This is the main beam of a manipulator's lifting arm, between a shoulder pivot and an elbow pivot 1400 mm away. Positions are from the shoulder.

- Pivot sleeves, 84 mm across, sit at 0 and 1400 mm. Pairs of plates carry them, with inner faces 100 mm apart; the plates are 112 mm tall and reach 210 mm in from each pivot.
- A lift cylinder pulls on a bracket at 1060 mm, also two plates 100 mm apart.
- A 17 mm hose bundle enters from below at 280 mm, runs inside and leaves through the top at 1130 mm. Its grommets need 22 mm holes.
- An 8 mm plate is welded inside each mouth of the tube, 7 mm in, to keep it square under twist.
- Worst loads: 3.5 kN m of bending at the bracket, 45 kN of compression, and 4.2 kN m of twist when the outer arm stands crosswise.
- Indoor use; 12 a year.

Twist as large as the bending calls for a closed section, and a hose inside calls for a hollow one. A standard rectangular tube in S355 gives both, with only a saw cut at each end and two holes.

The tube is 100 mm wide, so the plates of the pivots and the bracket lie flat on its sides for welding. It is 150 mm tall, which leaves 19 mm above and below the 112 mm plates; the rounded corners take 10 mm of that, and 9 mm stays flat for the weld. With a 5 mm wall, twist gives 4.2 kN m / (2 x 95 x 145 x 5) = 30 MPa of shear, which holds because the plates in its mouths keep the section square. Bending gives 42 MPa even across the upper hose hole, and compression adds 20 MPa.

It is 1260 mm long, from 70 to 1330 mm. That leaves 28 mm to each pivot sleeve and 140 mm of overlap with the pivots' plates. The two 22 mm holes are 850 mm apart, so no section loses both.

The model, in CadQuery:

```python
"""Arm tube. Z runs along the arm from the shoulder pivot, and Y points to the arm's top."""

import cadquery as cq

ARM_L = 1400
ARM_TUBE = (100, 150, 5)
ARM_SETBACK = 70
ARM_HOSE_X = (280, 1130)
HOSE_HOLE = 22


def rounded_bar(width, height, radius):
    return (
        cq.Workplane("XY", origin=(0, 0, ARM_SETBACK))
        .rect(width, height)
        .extrude(ARM_L - 2 * ARM_SETBACK)
        .edges("|Z")
        .fillet(radius)
    )


width, height, wall = ARM_TUBE
tube = rounded_bar(width, height, 2 * wall).cut(
    rounded_bar(width - 2 * wall, height - 2 * wall, wall)
)

for side, z in zip((-1, 1), ARM_HOSE_X):
    hole = (
        cq.Workplane("XZ", origin=(0, side * height / 2, z))
        .circle(HOSE_HOLE / 2)
        .extrude(side * wall)
    )
    tube = tube.cut(hole)

result = tube
```
